- Turns a robot's tool-roll drive through 90° inside the wrist. Datum: the point where both gear axes meet; z runs back along this gear's shaft.
- Mate: an equal straight bevel gear, 16 teeth, module 2.5, face width 8.
- It turns inside a hollow shaft, in two ball bearings: 17 × 35 × 10 at z = 31 to 41 and 17 × 30 × 7 at z = 61 to 68. Beyond z = 68 the hollow is 24 mm wide.
- A splined sleeve drives it: 14 teeth, module 1, 25°, 22 mm outside, its end at z = 134. The driving shaft fills it from z = 162 on. The sleeve must never press on this gear endwise.
- The gear's depth of mesh has to be adjustable at assembly.
- 12 N m lasting, 31 N m for seconds, 2,600 rpm, in grease.
- 3,000 pieces a year.

Gear and shaft are one piece, since a joint would not fit behind so small a head. It is turned from 16MnCr5. The bevel teeth are milled, the spline is hobbed, and the piece is case-hardened and ground at the journal.

At 31 N m the tooth force is about 31 / 0.017 = 1.8 kN, and it overhangs both bearings. The front one carries about 3 kN, which is why the larger bearing stands next to the head.

The shoulder behind the head ends at z = 30.5. A 0.5 mm shim goes between it and the first bearing, and choosing the shim sets the mesh. A groove behind the second bearing takes a circlip. It is 1.4 mm wide for a 1 mm ring, to z = 69.4, which allows shims up to 0.9 mm, so the mesh can be set 0.4 mm deeper. In the usual 1.1 mm groove the shim could be 0.6 mm at most: a thicker one pushes the bearing so far over the groove that the ring no longer fits, and the mesh could be set only 0.1 mm deeper. The circlip may sit loose, since the teeth press the shoulder towards the bearings.

The shaft then runs on at 16.9 mm to z = 133, 1 mm short of the sleeve, so the sleeve can't push. An 11.2 mm neck lets the hob run out. It is the weakest section, at about 112 MPa in torsion.

The model, in CadQuery:

```python
"""J6 bevel pinion."""

import math
import cadquery as cq

EDGE = 0.5  # chamfer on turned edges
TIGHT = 0.01
SPLINE_PLAY = 0.02
MITRE_PLAY = 0.1
SHIM = 0.5

# straight bevel teeth on a 45 degree cone whose apex is the origin
MITRE_MODULE, MITRE_COUNT = 2.5, 16
SPLINE_MODULE, SPLINE_COUNT, SPLINE_START, SPLINE_END = 1, 14, 145, 160


def polar(radius, angle, at=(0, 0)):
    return at[0] + radius * math.cos(math.radians(angle)), at[1] + radius * math.sin(math.radians(angle))


def half_tooth(module, count, angle, backlash, radius):
    """Half the angle that an involute tooth takes up at this radius."""
    pitch = module * count / 2
    pressure = math.radians(angle)
    here = math.acos(min(1, pitch * math.cos(pressure) / radius))
    return math.degrees((math.pi * module / 2 - backlash) / (2 * pitch) + math.tan(pressure) - pressure - math.tan(here) + here)


def mitre_flank():
    """(rise, half width) of a tooth gap at its root, middle and top."""
    count = MITRE_COUNT * math.sqrt(2)
    pitch = MITRE_MODULE * count / 2
    return [
        polar(r, 180 / count - half_tooth(MITRE_MODULE, count, 20, MITRE_PLAY / 2, r), (-pitch, 0))
        for r in (pitch + f * MITRE_MODULE for f in (-1.3, 0, 1.2))
    ]


def gap_section(size):
    """The outline of a tooth gap on the back cone, scaled toward the apex."""
    level = size * MITRE_MODULE * MITRE_COUNT / 2
    root, middle, top = [(rise * size, half * size) for rise, half in mitre_flank()]
    return (
        cq.Workplane(cq.Plane(origin=(level, 0, level), xDir=(1, 0, -1), normal=(1, 0, 1)))
        .moveTo(*root)
        .threePointArc(middle, top)
        .lineTo(top[0], -top[1])
        .threePointArc((middle[0], -middle[1]), (root[0], -root[1]))
        .close()
        .val()
    )


def spline_cutter():
    """The ring around the spline's teeth."""
    pitch = SPLINE_MODULE * SPLINE_COUNT / 2
    root, tip = pitch - 1.25 * SPLINE_MODULE, pitch + 1.05 * SPLINE_MODULE
    foot = max(root, pitch * math.cos(math.radians(25)))
    middle = 0.55 * foot + 0.45 * tip

    def point(radius, k, side):
        half = half_tooth(SPLINE_MODULE, SPLINE_COUNT, 25, SPLINE_PLAY / 2, radius)
        return polar(radius, 360 * k / SPLINE_COUNT + side * half)

    ring = (
        cq.Workplane("XY", origin=(0, 0, SPLINE_START))
        .circle(SPLINE_MODULE * (SPLINE_COUNT / 2 + 1.2))
        .moveTo(*point(root, 0, -1))
    )
    for k in range(SPLINE_COUNT):
        ring = (
            ring.lineTo(*point(foot, k, -1))
            .threePointArc(point(middle, k, -1), point(tip, k, -1))
            .lineTo(*point(tip, k, 1))
            .threePointArc(point(middle, k, 1), point(foot, k, 1))
            .lineTo(*point(root, k, 1))
        )
        if k < SPLINE_COUNT - 1:
            ring = ring.lineTo(*point(root, k + 1, -1))
    return ring.close().extrude(SPLINE_END - SPLINE_START)


# (radius, z) corners; the front is faced flat at the toe's tips
profile = [
    (0, 13.08),
    (15.61, 13.08),
    (21.77, 18.23),
    (16.46, 23.54),
    (21 / 2, 23.54),
    (21 / 2, 31 - SHIM - EDGE),
    (21 / 2 - EDGE, 31 - SHIM),
    ((17 + TIGHT) / 2, 31 - SHIM),
    ((17 + TIGHT) / 2, 68),
    (16.2 / 2, 68),  # the wide groove leaves room for shims up to 0.9
    (16.2 / 2, 69.4),
    (16.9 / 2, 69.4),
    (16.9 / 2, 133 - EDGE),
    (16.9 / 2 - EDGE, 133),
    (11.2 / 2, 133),
    (11.2 / 2, 145),
    (16 / 2 - EDGE, 145),
    (16 / 2, 145 + EDGE),
    (16 / 2, 160 - EDGE),
    (16 / 2 - EDGE, 160),
    (0, 160),
]

gear = cq.Workplane("XZ").polyline(profile).close().revolve(360, (0, 0, 0), (0, 1, 0))

gap = cq.Workplane(obj=cq.Solid.makeLoft([gap_section(0.45), gap_section(1.03)], True))
for k in range(MITRE_COUNT):
    gear = gear.cut(gap.rotate((0, 0, 0), (0, 0, 1), 360 * (k + 0.5) / MITRE_COUNT))

result = gear.cut(spline_cutter())
```
